At the top of a carrying rack, this piece keeps six tall sample vessels upright and is what the operator grips. The rack is 188 mm wide and 264 long, with a 15 x 15 mm post, edges rounded to 3 mm, flush in each corner. From the rack's centre the vessels stand at x = ±47.5 and y = -88, 0 and 88; they are 70 mm across, carry their weight on a shelf lower down, and are lifted out for washing. The folded top edge of a drawer's front stands 2 mm from one short end, level with the rack's top, yet fingers must get in there. Full, the rack weighs 9.7 kg. Sea water and iodine solution are spilt on it. 160 are needed yearly.

PP stands salt water and iodine, and it can be hot-air welded to posts of the same plastic, so there are no screws to corrode. The plate is routed from 10 mm sheet in one clamping; every cut goes straight through.

Six holes of 71 mm leave the vessels 0.5 mm all round: they stand upright but lift out freely. The webs between holes are 24 and 17 mm wide. The corners are notched 15 x 15 for the posts, with the same 3 mm rounding.

With only 2 mm between rack and drawer front, a hand cannot get behind the edge. A half-round of 22 mm radius in the middle of the short side makes the room. It falls between two vessels and leaves 7 mm of plate to the nearest holes. Both ends have one, so the rack is lifted with two hands, about 48 N each, and can go in either way round.

CAD program (CadQuery, mm):

```python
"""Rack top."""

import cadquery as cq

RACK_W = 188
RACK_L = 264
RACK_T = 10
POST = 15
POST_R = 3
FINGER_R = 22
PITCH_X, PITCH_Y = 95, 88
VESSEL_D = 70

# The corner notches for the posts
posts = (
    cq.Workplane("XY")
    .rarray(RACK_W, RACK_L, 2, 2)
    .rect(2 * POST, 2 * POST)
    .extrude(RACK_T)
    .edges("|Z")
    .fillet(POST_R)
)

plate = (
    cq.Workplane("XY")
    .box(RACK_W, RACK_L, RACK_T, centered=(True, True, False))
    .cut(posts)
    .faces(">Z")
    .workplane(origin=(0, 0, 0))
    .rarray(PITCH_X, PITCH_Y, 2, 3)
    .hole(VESSEL_D + 1)
    .faces(">Z")
    .workplane(origin=(0, 0, 0))
    .pushPoints([(0, -RACK_L / 2), (0, RACK_L / 2)])
    .hole(2 * FINGER_R)
)

result = plate
```
